This piece closes the junction box on a robot's elbow and leads the arm's cable sleeve into it. Coordinates are forward and up from the elbow axis, then out from the box's face. The box's rim is about 115 × 145 mm, with M4 threads at (113.5, 150), (216, 170), (202, 237) and (122, 240). The 40 mm sleeve ends in a gland with a 47.5 mm collar, 20 mm long, and two M4 screws 61 mm apart. The gland sits at (125, 80, 36) and looks down and back at 45°, tilted 10° outward. Inside, a connector block 24 mm high is carried at (163, 192) on two M4 screws 44 mm apart, with an M4 earth screw at (135, 164). Spatter and knocks; 200 a year.

The gland needs a deep round socket at a compound angle, below the box's rim. Bent sheet would need a welded-on tube for that; a casting brings cover and spout in one. I choose A356, sand cast round one core, as 200 a year doesn't pay for a die.

The shell is 48 mm deep with a 6 mm roof. That leaves 42 mm inside, 18 more than the connector block. The spout is about 72 mm across at its mouth, bored 48 mm for the collar and then 38 mm for the cables, so there is metal for the two M4 threads. Its face and bores are cut with the piece tilted on an angle plate.

The four cover screws sit in deep counterbores with 9 mm of metal under their heads, so short M4 screws do. The seam is milled flat. Tumbling takes off the sharp edges before painting. A 12 mm circle round the earth hole is masked on the inside, as the earth lug must bear on bare metal.

CAD program (CadQuery, mm):

```python
"""Elbow cover."""

import math
import cadquery as cq

DRAFT = 1.5
STOCK = 3  # on cast faces that are machined
PITCH, TAP_DRILL, CLEAR = 0.7, 3.3, 4.5  # M4
DRILL_POINT = 0.3  # length of a 118 degree point, in diameters


def polar(radius, angle):
    return radius * math.cos(math.radians(angle)), radius * math.sin(math.radians(angle))


def corners(*points):
    """A convex anticlockwise polygon (u, v, radius) as the circles of its corners."""
    circles = []
    for before, (u, v, radius), after in zip(points[-1:] + points[:-1], points, points[1:] + points[:1]):
        back, ahead = (cq.Vector(p[0] - u, p[1] - v).normalized() for p in (before, after))
        centre = cq.Vector(u, v) + (back + ahead).normalized() * (radius / math.sin(back.getAngle(ahead) / 2))
        circles.append((centre.x, centre.y, radius))
    return circles


def grown(circles, by):
    return [(u, v, radius + by) for u, v, radius in circles]


def arcs(circles):
    """Start, middle and end of the arc on each circle, where a taut band runs anticlockwise round them all."""
    normals = [
        math.atan2(b[1] - a[1], b[0] - a[0]) - math.acos((a[2] - b[2]) / math.dist(a[:2], b[:2]))
        for a, b in zip(circles, circles[1:] + circles[:1])
    ]
    found = []
    for (u, v, radius), arrive, leave in zip(circles, normals[-1:] + normals[:-1], normals):
        sweep = (leave - arrive) % math.tau
        found.append([(u + radius * math.cos(t), v + radius * math.sin(t)) for t in (arrive, arrive + sweep / 2, arrive + sweep)])
    return found


def outline(circles, plane, offset):
    bends = arcs(circles)
    band = cq.Workplane(plane).workplane(offset=offset).moveTo(*bends[0][0])
    for (_, middle, end), following in zip(bends, bends[1:] + bends[:1]):
        band = band.threePointArc(middle, end).lineTo(*following[0])
    return band.close()


def taper(height):
    return abs(height) * math.tan(math.radians(DRAFT))


def tapered(*levels, plane="XY", edge=0):
    """A solid through outlines (circles, offset), with the edge of its last face rounded."""
    wires = [outline(circles, plane, offset).val() for circles, offset in levels]
    solid = cq.Workplane(obj=cq.Solid.makeLoft(wires, True))
    return solid.faces(">Z").edges().fillet(edge) if edge else solid


SLEEVE_HOLE = 48
GLAND_CIRCLE = 61
GLAND_DEPTH = 20
LOBE_OUTLINE = corners((104, 106, 26), (228, 106, 60), (222, 258, 50), (104, 258, 40))
LOBE_Y = -135
LOBE_SCREWS = [(113.5, 150), (216, 170), *[bend[1] for bend in arcs(grown(LOBE_OUTLINE, -9.5))[2:]]]
ELBOW_BLOCK_SCREWS = [(163 - 22, 192), (163 + 22, 192)]  # of a harness connector block
ELBOW_EARTH = (135, 164)
ELBOW_COVER_HEIGHT, ELBOW_COVER_WALL, ELBOW_COVER_RIM, ELBOW_COVER_EDGE = 48, 6, 4, 6
ELBOW_COVER_TOP = corners((120, 128, 18), (210, 128, 40), (207, 226, 28), (120, 226, 22))
ELBOW_COVER_ROOM = ELBOW_COVER_HEIGHT - ELBOW_COVER_WALL
SPOUT_MOUTH = (125, 80, 36)
SPOUT_WAY = cq.Vector(*polar(polar(1, 10)[0], 225), polar(1, 10)[1])
SPOUT, SPOUT_BORE = [(-STOCK, 36), (45, 33), (100, 16)], (38, 72)  # radii at depths behind the mouth; the diameter and depth of the way for the lines

seam = grown(LOBE_OUTLINE, -taper(LOBE_Y))

# the casting's skin: the spout, cut off at the parting plane, and the lobe
mouth = cq.Plane(SPOUT_MOUTH, cq.Vector(0, 0, 1).cross(SPOUT_WAY), SPOUT_WAY)
spout = tapered(
    *[([(0, 0, radius), (-radius - 5, -50, 1), (radius + 5, -50, 1)], -depth) for depth, radius in SPOUT],
    plane=mouth,
).cut(cq.Workplane("XY", origin=(0, 0, -STOCK)).rect(600, 600).extrude(-100))
lobe = tapered(
    (grown(seam, 0.3), -STOCK),
    (seam, ELBOW_COVER_RIM),
    (ELBOW_COVER_TOP, ELBOW_COVER_HEIGHT),
    edge=ELBOW_COVER_EDGE,
)
skin = spout.union(lobe)

# what the core leaves hollow, round the bosses of the cover screws
boss_height = ELBOW_COVER_HEIGHT + 5
boss = cq.Solid.makeCone(8, 8 - taper(boss_height), boss_height, cq.Vector(0, 0, 0), cq.Vector(0, 0, -1))
bosses = (
    cq.Workplane("XY", origin=(0, 0, ELBOW_COVER_HEIGHT))
    .pushPoints(LOBE_SCREWS)
    .eachpoint(lambda loc: boss.moved(loc), True)
)
room = tapered(
    (grown(seam, -ELBOW_COVER_WALL), -STOCK - 1),
    (grown(ELBOW_COVER_TOP, -2), ELBOW_COVER_ROOM - 2),
    edge=2,
).cut(bosses)

piece = skin.cut(room)

# seam and floor
piece = piece.cut(cq.Workplane("XY", origin=(162.5, 154, 0)).rect(155, 232).extrude(-STOCK - 1), clean=False)
piece = piece.cut(outline(grown(ELBOW_COVER_TOP, -5), "XY", ELBOW_COVER_ROOM - STOCK).extrude(STOCK), clean=False)

# cover screws, block and earth screws
top = cq.Workplane("XY", origin=(0, 0, ELBOW_COVER_HEIGHT))
piece = (
    piece.copyWorkplane(top)
    .pushPoints(LOBE_SCREWS)
    .cboreHole(CLEAR, 8, ELBOW_COVER_HEIGHT - 9, clean=False)
)
piece = (
    piece.copyWorkplane(top)
    .pushPoints([*ELBOW_BLOCK_SCREWS, ELBOW_EARTH])
    .cboreHole(CLEAR, 8, 4, depth=ELBOW_COVER_WALL + 2, clean=False)
)

# spout face, gland hole and way for the lines
spout_face = cq.Workplane(cq.Plane(SPOUT_MOUTH, cq.Vector(1, 0, 0) - SPOUT_WAY * SPOUT_WAY.x, SPOUT_WAY))
piece = (
    piece.cut(spout_face.circle(118 / 2).extrude(STOCK + 7), clean=False)
    .cut(spout_face.workplane(offset=-GLAND_DEPTH - 2).circle(SLEEVE_HOLE / 2).extrude(GLAND_DEPTH + 2), clean=False)
    .cut(
        spout_face.workplane(offset=-SPOUT_BORE[1]).circle(SPOUT_BORE[0] / 2).extrude(SPOUT_BORE[1] - GLAND_DEPTH),
        clean=False,
    )
)

# gland screws, tapped M4
drilled = 9 + 3 * PITCH
tapped = (
    cq.Workplane("XZ")
    .polyline([
        (0, 0), (2, 0), (2, -9), (TAP_DRILL / 2, -9), (TAP_DRILL / 2, -drilled),
        (0, -drilled - DRILL_POINT * TAP_DRILL),
    ])
    .close()
    .revolve(360, (0, 0, 0), (0, 1, 0))
    .val()
)
gland_screws = (
    spout_face.pushPoints([(GLAND_CIRCLE / 2, 0), (-GLAND_CIRCLE / 2, 0)])
    .eachpoint(lambda loc: tapped.moved(loc), True)
)
piece = piece.cut(gland_screws, clean=False)

result = piece
```
